- Two of these face each other at the top of a disposable needle rail. Pinched between finger and thumb, they push a sliding wedge along the rail. 2,000 a year, in two colours.
- Datum: x along the rail from the window's middle, z outward from the rail's centre plane, y across both.
- Window in the rail's side: 9.8 mm along x, y from -4.1 to +4.1; wall from z = 6.2 to 7.5.
- The wedge's face slopes at 45° along x + z = 1.6 and covers at least 1.7 mm of the button's middle. It must move 1.5 mm toward -x.
- A return spring pushes the wedge with 1.9 N at rest and 3.0 N when pressed.
- The button must not fall out, and must work through a glove.
- Used for one procedure.

A 45° face turns 1.5 mm of finger travel into 1.5 mm of wedge travel. Two buttons share the spring, so each needs about 1.5 N before friction, which is light enough for a gloved pinch.

The button is moulded in PC-ABS. Its head is 9.4 by 7.8 mm and runs in the window with about 0.2 mm of play a side. It stands out to z = 10.3, which leaves 1.3 mm proud of the rail when pressed.

A 1 mm flange, 11.2 mm long, lies behind the wall and overlaps the window by 0.7 mm at each end, so the button is captive once the rail is closed. The ramp hangs below the flange on a rib 2.4 mm wide. Two pockets beside the rib leave a 1.3 mm face and save a thick lump.

Everything is symmetric about the middle plane, so the same piece serves both sides. The mould parts under the flange.

CAD program (OpenSCAD, mm):

```openscad
// Pinch button.

$fn = 96;

WALL = 1.3;
DRAFT = 1;
PINCH_HALF = [4.7, 3.9];
PINCH_FACE = 10.3;
PINCH_FLANGE = [5.05, 6.05];
RAMP = 1.6;

CORNER = 1.5;
FACE_FILLET = 0.8;
eps = 0.01;

x = PINCH_HALF[0];
y = PINCH_HALF[1];

module rect(x, y, r) {
    offset(r = r) square([2 * (x - r), 2 * (y - r)], center = true);
}

// One corner of the button: a drafted post with a filleted top edge.
module post() {
    z = PINCH_FACE - FACE_FILLET;
    r = CORNER - (z - PINCH_FLANGE[1]) * tan(DRAFT) - FACE_FILLET / cos(DRAFT);
    steps = 24;
    rotate_extrude()
        polygon(concat(
            [[0, PINCH_FLANGE[1] - eps], [CORNER, PINCH_FLANGE[1] - eps], [CORNER, PINCH_FLANGE[1]]],
            [for (i = [0 : steps])
                let (a = DRAFT + (90 - DRAFT) * i / steps)
                [r + FACE_FILLET * cos(a), z + FACE_FILLET * sin(a)]],
            [[0, PINCH_FACE]]
        ));
}

module button() {
    hull()
        for (sx = [1, -1], sy = [1, -1])
            translate([sx * (x - CORNER), sy * (y - CORNER), 0]) post();
}

module flange() {
    translate([0, 0, PINCH_FLANGE[0]])
        linear_extrude(PINCH_FLANGE[1] - PINCH_FLANGE[0])
            rect(x + 0.9, y, 0.5);
}

// A pocket that narrows toward the face.
module pocket() {
    height = PINCH_FACE - WALL - PINCH_FLANGE[0] + eps;
    grow = 2 * eps * tan(DRAFT);
    shrink = 2 * height * tan(DRAFT);
    w = 2 * (x - 1.2) + grow;
    d = y - 2.4 + grow;
    translate([0, y / 2, PINCH_FLANGE[0] - eps])
        linear_extrude(height, scale = [(w - shrink) / w, (d - shrink) / d])
            square([w, d], center = true);
}

// The ramp reaches slightly into the rib between the pockets.
module ramp() {
    rotate([90, 0, 0])
        linear_extrude(2.4, center = true)
            polygon([
                [RAMP - PINCH_FLANGE[0], PINCH_FLANGE[0]],
                [RAMP - 2.2, 2.2],
                [1, 2.2],
                [1.2, PINCH_FLANGE[0]],
                [1.2, PINCH_FLANGE[0] + eps],
                [RAMP - PINCH_FLANGE[0], PINCH_FLANGE[0] + eps]
            ]);
}

union() {
    difference() {
        union() {
            button();
            flange();
        }
        pocket();
        mirror([0, 1, 0]) pocket();
    }
    ramp();
}
```
